A wafer robot's lift cylinder needs a piston for a 12 mm bore, with 15 mm of stroke and up to 0.7 MPa on either side. Heights are from the cylinder's floor: soft stops, open in the middle, meet the piston at 1 and 37 mm; 2 mm air ports lie at 3 and 34 mm; and the bore's lead-in begins at 31 mm, above which the seal must not rise. The piston carries an O-ring 9 × 1.5 mm, a split guide ring 1 mm thick and 3 wide, and a magnet 8 mm across and 6 long, whose middle must stand at 7.8 mm in the lower position for switches outside the barrel; a rod with an M4 stud, 6 mm long, and a 5.2 mm shoulder joins it from above, and 300 pistons are needed a year.

Stops 36 mm apart and a 15 mm stroke make the piston 21 mm long. It is turned from 6061-T6, which lets the magnet's field out to the switches.

- **Body:** 11.8 mm across, so the guide ring touches the bore and the metal doesn't.
- **Ends:** both are reduced to 10.4 mm. In the lower position the port faces this neck, and air can flow round it.
- **Seal:** its groove leaves 1.3 mm for the 1.5 mm cord, a squeeze of 13%. It lies 12 mm up, so at full lift it is at 28 mm, below the lead-in.
- **Magnet:** it sits in a well 9.8 mm deep, open below, behind a circlip groove. That puts its middle 6.8 mm above the piston's end.
- **Order of features:** the seal's groove lies above the well. Beside the well it would leave a wall of only (9.4 - 8.1) / 2 = 0.65 mm.
- **Rod:** the M4 thread is 7 mm deep, so the rod's shoulder seats before the stud bottoms.

The model, in FreeCAD:

```python
"""Lift piston. Heights are from its own lower end, which stands 1 mm above the cylinder's floor in the lower position."""

import FreeCAD as App
import Part
from FreeCAD import Vector

UP = Vector(0, 0, 1)
DOWN = Vector(0, 0, -1)
PITCH = {2: 0.4, 2.5: 0.45, 3: 0.5, 4: 0.7, 5: 0.8}
PISTON_PLAY, SEAL_GAP, SEAL_W = 0.2, 1.3, 2  # O-rings of cord 1.5
WEAR_T = 1
WEAR_W = 3
MAGNET_D, MAGNET_PLAY = 8, 0.1
CLIP_GROOVE = {8: 0.9, 19: 1.1}
CLIP_SEAT = {8: 8.4, 19: 20}
BORE = 12  # the cylinder's; no more lifting force than the robot's arm can bear
PISTON_H, PISTON_NOSE, PISTON_BODY = 21, 10.4, (3.5, 15)
SEAL_AT = 12
WEAR_AT = 6.5
LIFT_MAGNET, LIFT_WELL = 6, 9.8  # its length, and the depth of its well
ROD_STUD = 6


def turned(*steps):
    """A turned shape, from the (diameter, height) corners of its half section."""
    points = [Vector(d / 2, 0, z) for d, z in steps]
    section = Part.Face(Part.makePolygon(points + points[:1]))
    return section.revolve(Vector(0, 0, 0), UP, 360)


def tap(point, way, m, depth):
    """A blind thread, drilled three pitches deeper."""
    core, deep = m - PITCH[m], depth + 3 * PITCH[m]
    cutter = turned((0, 0), (m, 0), (m, depth), (core, depth), (core, deep), (0, deep + 0.3 * core))
    cutter.Placement = App.Placement(point, App.Rotation(UP, way))
    return cutter


def groove(z, inner, outer, width):
    return turned((inner, z), (outer, z), (outer, z + width), (inner, z + width))


def piston_grooves(d, seal, rings):
    """For the seal and the wear rings of a piston in the bore d; their middles lie at these heights."""
    return [
        groove(middle - width / 2, d - 2 * depth, d, width)
        for middle, depth, width in [(seal, SEAL_GAP, SEAL_W), *[(ring, WEAR_T, WEAR_W + 0.1) for ring in rings]]
    ]


def magnet_well(depth, magnet):
    """A well for a magnet of that length, with the groove of its circlip."""
    width = CLIP_GROOVE[MAGNET_D] + MAGNET_PLAY
    return [
        Part.makeCylinder((MAGNET_D + MAGNET_PLAY) / 2, depth),
        groove(depth - magnet - width, MAGNET_D, CLIP_SEAT[MAGNET_D], width),
    ]


d, (low, high) = BORE - PISTON_PLAY, PISTON_BODY
piston = turned(
    (0, 0), (PISTON_NOSE, 0), (PISTON_NOSE, low), (d, low), (d, high),
    (PISTON_NOSE, high + 1.5), (PISTON_NOSE, PISTON_H), (0, PISTON_H),
)
cutters = piston_grooves(BORE, SEAL_AT, [WEAR_AT])
cutters += magnet_well(LIFT_WELL, LIFT_MAGNET)
cutters.append(tap(Vector(0, 0, PISTON_H), DOWN, 4, ROD_STUD + 1))
for cutter in cutters:
    piston = piston.cut(cutter)

result = piston.removeSplitter()
Part.show(result)
```
